Floor and rear panel of a bench plate washer. It carries the pumps, drives and electrics and closes a moulded housing from below. Datum: the housing's front left corner at its rim; x right, y back, mm.

- Housing: 500 x 386 outside, walls 3, leaning in 1°; it grows and shrinks 0.7 in width. Screws: left side y70/320, height 17; rear x20/480, heights 25/90.
- Floor points (x,y): feet 24/476,24/362; rod supports 193/387,214/228; pumps 47/93,104/164 and 34/90,215/290; partition 120,50/210/320; board 160/225/290,294/364; supply 331/449,327; deck 200/468,45/165 (the posts at 468, in 8 mm holes, also pass screws up into two ears of the housing); sensor 361,242.25/261.25; earth 465,325.
- Panel points (x,height): M8 hose fittings 42/73/107,22; barbs with 9 mm hexagons 53/80/107,54; valve block 66.5/93.5,54; M12 socket 160,54; fan 315,52; switch 395,66 (13 x 19.4); inlet 440,66 (27.5 x 31.5).
- One rod support puts up to 10.7 N m into the floor, when 100 N presses on the plate carrier at rest.
- Leaks left of x134 must run out below. Spills drip at y8.
- 1,000 a year.

One folded sheet gives floor, panel and side flanges without welding, and laser cutting places all the holes from one zero. I take 2 mm steel, powder coated against buffer. Powder would insulate the earth terminal, so a circle of 12 mm round its hole at 465,325 is masked on top and stays bare; the holes for pressed-in nuts, posts and stud are masked too. I assume that the moment beside a rod support spreads to front and back over about 50 mm of sheet: 5,350 / (50 x 2² / 6) = 160 MPa. Soft DC01 sheet may yield at 140 MPa, so it would miss by 20 MPa: I order the base in HC260LA, which yields at 260 MPa and is still soft enough for clinch nuts. The spread is still to be tested.

The flanges lean 1° to lie against the housing. The left one is 26 mm high and takes its screws; the right one is 15 mm high and stands 1.5 mm off the wall, so the housing can move. All flanges stop short of the rear corners, so the bends do not meet.

Two millimetres is too thin for good M4 threads, so 15 holes of 5.4 mm take clinch nuts. Three slots, 50 x 8 mm, drain the pump side. The front edge lies at y 14, behind the drip line. Seven slots in the panel let the fan breathe.

The model, in CadQuery:

```python
"""Base. The floor with two side flanges and the rear panel, which lean as the housing's walls do. Slots drain the wet side. z counts from the bench, 24 below the housing's rim."""

import math
import cadquery as cq

WIDTH = 500
DEPTH = 386
RIM = 24
WALL = 3
DRAFT = 1
LEAN = math.tan(math.radians(DRAFT))
EAR_X = 468
LEFT_SCREWS, REAR_SCREWS = [(70, 17), (320, 17)], [(x, v) for x in (20, 480) for v in (25, 90)]
BASE_T, THIN, THICK = 2, 1.5, 3  # the base is of steel HC260LA
POST_HOLES = {3: 4.2, 4: 7.1}
EAR_POST = 8
FLANGE_GAP = 1.5
CLINCH_HOLE = 5.4
DECK_Y = (8, 189)
DECK_CORNER = 4
BASE_FRONT = DECK_Y[0] + DECK_CORNER + 2  # behind the deck's drip edge
DECK_POSTS, EAR_POSTS = [[(x, y) for y in (45, 165)] for x in (200, EAR_X)]
FEET = [(x, y) for x in (24, WIDTH - 24) for y in (24, DEPTH - 24)]
PARTITION_X = 134
PARTITION_SCREWS = [(PARTITION_X - 14, y) for y in (50, 210, 320)]
DRAIN = (50, 8)
DRAINS = [(75, y) for y in (50, 187, 330)]
TROUGH_X = -21
HEAD_X = 293
NEST_X = HEAD_X - TROUGH_X
TRAVEL = (-136, 2)
SLIDE_X, SLIDE_Y, SLIDE = NEST_X + 43, 221, (44, 60, 20)
SLIDE_BACK = SLIDE[1] / 2
SUPPORT_T = 12
SUPPORT_SCREWS = [(0, -7), (0, 7)]
SUPPORT_X = [SLIDE_X + TRAVEL[0] - (SLIDE[0] + SUPPORT_T) / 2, SLIDE_X + TRAVEL[1] + (SLIDE[0] + SUPPORT_T) / 2]
SENSOR_HOLES = (-9.5, 9.5)
PANEL_H, MANIFOLD_AT = 100, (80, 54)  # three inlets, for hoses of 4 mm bore from the wash bottles
BULKHEADS = [(107, 22), (73, 22), (42, 22)]  # to the waste bottle, vacuum from its cap, exhaust
SOCKET_AT, FAN_AT, SWITCH_AT, INLET_AT = (160, 54), (315, 52), (395, 66), (440, 66)
FAN_HOLES, INLET_HOLES = [(x, v) for x in (-20, 20) for v in (-20, 20)], [(-20, 0), (20, 0)]
INLET_CUT, SWITCH_CUT = (27.5, 31.5), (13, 19.4)
VALVE_X = (-27, 0, 27)
MANIFOLD_SCREWS = (-13.5, 13.5)
LIQUID_PUMP, VACUUM_PUMP = (32, 60), (42, 75)  # motor diameter and length
LIQUID_AT, VACUUM_AT = (70, 104), (62, 215)
SUPPLY_AT = (390, 327)
BRIDGE = (96, 60)
BRIDGE_HOLES = [(side * (BRIDGE[0] / 2 + 11), 0) for side in (-1, 1)]
EARTH_AT = (465, 325)  # a circle of 12 round it is masked from powder on top, and so are all press-in holes
BOARD_AT = (225, 329)
BOARD_HOLES = [(x, y) for x in (-65, 0, 65) for y in (-35, 35)]
CLEAR = {3: 3.4, 4: 4.5}
REAR = cq.Plane((0, DEPTH - WALL, RIM), (1, 0, 0), (0, -1, -LEAN))  # outside of the rear panel, z inward
LEFT = cq.Plane((WALL, 0, RIM), (0, 1, 0), (1, 0, -LEAN))  # outside of the left flange, z inward


def shifted(points, x, y):
    return [(x + u, y + v) for u, v in points]


def pair(span):
    return -span / 2, span / 2


def rounded(*corners):
    """A polygon from corners (x, y) or (x, y, radius)."""
    points = [c[:2] for c in corners]
    sketch = cq.Sketch().polygon(points + points[:1])
    for x, y, r in (c for c in corners if len(c) == 3):
        sketch = sketch.reset().vertices(cq.selectors.NearestToPointSelector((x, y, 0))).fillet(r)
    return sketch.reset()


def bent(t, r, *middle):
    """The section of a sheet t thick along its middle line, with inside radius r."""
    points = [cq.Vector(*p) for p in middle]
    ways = [(b - a).normalized() for a, b in zip(points, points[1:])]
    left, right = [], []
    for point, a, b in zip(points, ways[:1] + ways, ways + ways[-1:]):
        mitre, turn = cq.Vector(0, 0, 1).cross(a + b) * (t / 2 / (1 + a.dot(b))), a.cross(b).z
        for side, p, outer in ((left, point + mitre, turn < 0), (right, point - mitre, turn > 0)):
            side.append((p.x, p.y) if a == b else (p.x, p.y, r + t * outer))
    return rounded(*left, *right[::-1])


def holes(body, plane, points, d):
    """Cuts holes into the piece from the plane, through a sheet."""
    return body.cut(cq.Workplane(plane).pushPoints(points).circle(d / 2).extrude(2 * THICK, both=True))


def pump_holes(motor):
    return [(x, y) for x in pair(motor[0] + 14) for y in (0, motor[1])]


CARRIER_SENSOR = (SLIDE_X + 4, SLIDE_Y + SLIDE_BACK + THIN / 2)
FRAME_SCREWS = [p for x in SUPPORT_X for p in shifted(SUPPORT_SCREWS, x, SLIDE_Y)]
BOARD_POSTS = shifted(BOARD_HOLES, *BOARD_AT)
PUMP_SCREWS = shifted(pump_holes(LIQUID_PUMP), *LIQUID_AT) + shifted(pump_holes(VACUUM_PUMP), *VACUUM_AT)
SENSOR_SCREWS = shifted([(0, y) for y in SENSOR_HOLES], *CARRIER_SENSOR)
BRIDGE_SCREWS = shifted(BRIDGE_HOLES, *SUPPLY_AT)
FLOOR_NUTS = FEET + PARTITION_SCREWS + BRIDGE_SCREWS
FAN_SCREWS, INLET_SCREWS = shifted(FAN_HOLES, *FAN_AT), shifted(INLET_HOLES, *INLET_AT)

z, side, rear = RIM + BASE_T / 2, WALL + BASE_T / 2, DEPTH - WALL - BASE_T / 2
right = WIDTH - side - FLANGE_GAP


def leaning(u, way, height):
    return u + way * height * LEAN, RIM + height


across = bent(BASE_T, BASE_T, leaning(side, 1, 26), leaning(side, 1, 1), leaning(right, -1, 1), leaning(right, -1, 15))
along = bent(BASE_T, BASE_T, (BASE_FRONT, z), leaning(rear, -1, 1), leaning(rear, -1, PANEL_H))
part = cq.Workplane("XZ", origin=(0, BASE_FRONT, 0)).placeSketch(across).extrude(BASE_FRONT - (DEPTH - 11))
part = part.union(cq.Workplane("YZ", origin=(11, 0, 0)).placeSketch(along).extrude(WIDTH - 22))

floor = cq.Plane((0, 0, z), (1, 0, 0), (0, 0, 1))
for points, d in ((FLOOR_NUTS, CLINCH_HOLE), ([EARTH_AT], 4), (DECK_POSTS, POST_HOLES[4]), (EAR_POSTS, EAR_POST), (BOARD_POSTS, POST_HOLES[3]),
                  (PUMP_SCREWS + SENSOR_SCREWS, CLEAR[3]), (FRAME_SCREWS, CLEAR[4])):
    part = holes(part, floor, points, d)
part = part.cut(cq.Workplane(floor).pushPoints(DRAINS).slot2D(*DRAIN).extrude(BASE_T, both=True))

part = holes(part, LEFT, LEFT_SCREWS, CLINCH_HOLE)
for points, d in ((REAR_SCREWS, CLINCH_HOLE), (FAN_SCREWS, CLEAR[4]), (INLET_SCREWS, CLEAR[3]), (BULKHEADS, 8.2), ([SOCKET_AT], 12.2),
                  (shifted([(x, 0) for x in VALVE_X], *MANIFOLD_AT), 15), (shifted([(x, 0) for x in MANIFOLD_SCREWS], *MANIFOLD_AT), CLEAR[3])):
    part = holes(part, REAR, points, d)

openings = cq.Workplane(REAR)
for at, size in ((INLET_AT, INLET_CUT), (SWITCH_AT, SWITCH_CUT)):
    openings = openings.moveTo(*at).rect(*size)
for k, length in enumerate((24, 38, 44, 46, 44, 38, 24)):
    openings = openings.moveTo(FAN_AT[0], FAN_AT[1] + 6.5 * (k - 3)).slot2D(length, 4)
part = part.cut(openings.extrude(2 * BASE_T, both=True))

result = part
```
